A hot vacuum pump is carried by two crossbars, one near each end, which rest on rubber mounts.

Sideways positions are from the machine's centre line.

- Pump: flat underside with M10 threads at ±85 mm. Insulating washers, 30 mm across and 6 mm thick, go above and below the bar at each screw. Nothing else may carry heat from the pump into the bar.
- Mounts: 40 mm across, at ±162 mm, each with an M8 thread in its top. The tops are 16 mm below the pump's underside. Allow for mounts up to 1 mm out of place.
- A steel strap bridges each end of the bar. Inside it is 62 mm wide, with 4 mm corner radii, and its underside is 5 mm below the pump. The pump can move 2.5 mm before it is stopped.
- Keep within 190 mm of the centre line.
- Load: 1,180 N at each mount, with 1 g of shock included.
- Quantity: 2,000 a year.

Each end of the bar is a short cantilever, from the pump's screw out to the mount. The washer takes 6 mm of the 16 mm of height, and I use all the rest: a flat bar 50 x 10 mm.

The weakest section is at the screw hole. 1,180 N x 77 mm, over (50 - 11) x 10² / 6 = 650 mm³, gives 140 MPa, and S235 yields at 235.

- **Width, 50 mm.** It leaves 6 mm to the strap on each side, more than the 2.5 mm that the pump can move.
- **Length, 364 mm.** The bar ends level with the outer edges of the mounts, so their tops are fully covered.
- **Holes.** 11 mm for the pump's screws; 10 mm for the M8 mount screws, which gives the 1 mm of play that the mounts need.

Between the washers the bar stays straight, with 6 mm of air to the pump. It is sawn from bright flat bar, drilled and zinc-plated.

The model, in CadQuery:

```python
"""Bearer."""

import cadquery as cq

MOUNT_X = 162
BEARER = (364, 50, 10)
BEARER_SCREW_X = 85
CLEAR = {3: 3.4, 4: 4.5, 5: 5.5, 6: 6.6, 8: 9, 10: 11, 12: 13.5, 16: 18}

bearer = cq.Workplane("XY").box(*BEARER, centered=(True, True, False))
for d, x in ((CLEAR[10], BEARER_SCREW_X), (CLEAR[8] + 1, MOUNT_X)):
    holes = cq.Workplane("XY").pushPoints([(-x, 0), (x, 0)]).circle(d / 2).extrude(BEARER[2])
    bearer = bearer.cut(holes)

result = bearer
```
